A round pin plugs into a plain copper socket that has no spring of its own. This piece sits inside the socket and makes the electrical contact between the two. Take x = 0 at the step at the rear of its room.

- Room in the socket: 4.6 mm across, from x = 0 to 8.0. There the socket's rim is rolled in to 4.2 mm after fitting.
- Pin: 4.0 mm across, entering from the rim, with a tapered point 1.2 mm long. Its full diameter stops at x = 1.8, or up to 0.9 mm short of that when play is taken up.
- Current: 30 A; joint resistance 0.5 mΩ at most.
- The whole connector must plug in with under 50 N.
- It must keep its force at 105 °C.
- 500,000 a year.

Keeping force at 105 °C in such a thin gap points to beryllium copper. I use mill-hardened strip, 0.15 mm thick, slotted and arched in a progressive die, wrapped into a ring and tinned.

The ring is 1.5 mm long, with ten flat facets. It measures 4.65 mm over its corners, so it springs into the 4.6 mm room, and a 0.25 mm seam lets it close. A flat facet lets each leaf bend as a simple strip.

Each facet carries one leaf, 1 mm wide, so a leaf takes 3 A. The leaf bows inwards to a crest at x = 5.1, and its tip rests on the socket at x = 7.8, just short of the rim. The pin's full diameter passes the crest by 3.3 mm, and by 2.4 mm at the worst play.

I estimate that the pin lifts each crest by 0.13 mm with about 2 N. At a friction of 0.3, ten leaves then add only 6 N to the plugging force. Resistance is still to be measured.

The model, in CadQuery:

```python
"""Contact band. Drawn free: ten arched leaves carry the current from the pin to the socket.

The step at the rear of the room, x = 0 in the brief, is at x = BAND_X = 25.6 here.
"""

import math
import cadquery as cq

SHOULDER_X = 13
NOSE_L = 22.5
NOSE_TIP = SHOULDER_X + NOSE_L
LIP_L = 1.2
END_PLAY = 0.2
SOCKET_TIP = NOSE_TIP - LIP_L - END_PLAY  # PV female
BAND_ROOM_D = 4.6
BAND_ROOM_L = 8.5


class Crown:
    def __init__(self, facets, d, strip, bend_r, seam, tab_w, rear, front):
        self.facets, self.d, self.strip, self.bend_r = facets, d, strip, bend_r
        self.seam, self.tab_w, self.rear, self.front = seam, tab_w, rear, front


TAB_ROOT, BAND_X = 0.4, SOCKET_TIP - BAND_ROOM_L
BAND = Crown(facets=10, d=BAND_ROOM_D + 0.05, strip=0.15, bend_r=0.3, seam=0.25, tab_w=1, rear=BAND_X, front=BAND_X + 1.5)
LEAF = [(BAND.front + 3.6, 1.98), (BAND.front + 6.3, 2.27)]  # its tip presses on the socket; the pin lifts its crest by 0.13, with about 2 N


def facet(c):
    """A crown's facet: from the axis to the middle of its strip, and its flat width."""
    centre, half = c.d / 2 - c.strip - c.bend_r, math.pi / c.facets
    return centre * math.cos(half) + c.bend_r + c.strip / 2, 2 * centre * math.sin(half)


def tab_line(c, tab):
    """The middle of a tab's strip, from the ring to the tip."""
    root = (c.front, c.front + TAB_ROOT) if tab[-1][0] > c.front else (c.rear, c.rear - TAB_ROOT)
    return [(x, facet(c)[0]) for x in root] + tab


def beside(point, heading, distance):
    """The point at a distance to the left of a heading."""
    return point[0] - distance * math.sin(heading), point[1] + distance * math.cos(heading)


def tab_side(c, tab, distance):
    """One side of a tab's strip: its root, three points on the arc of each bend, and its tip."""
    line = tab_line(c, tab)
    headings = [math.atan2(q[1] - p[1], q[0] - p[0]) for p, q in zip(line, line[1:])]
    points = [beside(line[0], headings[0], distance)]
    for corner, before, after in zip(line[1:], headings, headings[1:]):
        turn = math.remainder(after - before, math.tau)
        radius = math.copysign(c.bend_r + c.strip / 2, turn)
        centre = beside(corner, before + turn / 2, radius / math.cos(turn / 2))
        points += [beside(centre, h, distance - radius) for h in (before, before + turn / 2, after)]
    return points + [beside(line[-1], headings[-1], distance)]


def tab_solid(c, tab):
    """A bent tab, lying along X with its width across the XY plane."""
    upper, lower = tab_side(c, tab, c.strip / 2), tab_side(c, tab, -c.strip / 2)
    section = cq.Workplane("XY").moveTo(*lower[0])
    for side in (upper, lower[::-1]):
        section = section.lineTo(*side[0])
        for i in range(1, len(side) - 1, 3):
            section = section.lineTo(*side[i]).threePointArc(side[i + 1], side[i + 2])
        section = section.lineTo(*side[-1])
    return section.close().extrude(c.tab_w / 2, both=True)


def crown(c, *tabs):
    """A ring of flat facets, with its seam at one corner and the same tabs on every facet."""
    length = c.front - c.rear
    corner_d = 2 * (facet(c)[0] + c.strip / 2) / math.cos(math.pi / c.facets)
    seam = cq.Workplane("XY", origin=(c.rear, 0, 0)).box(length, c.d, c.seam, centered=(False, False, True))
    ring = (
        cq.Workplane("YZ", origin=(c.rear, 0, 0))
        .polygon(c.facets, corner_d)
        .extrude(length)
        .edges("|X")
        .edges("not >Y")
        .fillet(c.bend_r + c.strip)
        .faces("|X")
        .shell(-c.strip)
        .cut(seam)
    )
    for tab in tabs:
        solid = tab_solid(c, tab)
        for i in range(c.facets):
            ring = ring.union(solid.rotate((0, 0, 0), (1, 0, 0), 90 + 360 / c.facets * i))
    return ring


result = crown(BAND, LEAF)
```
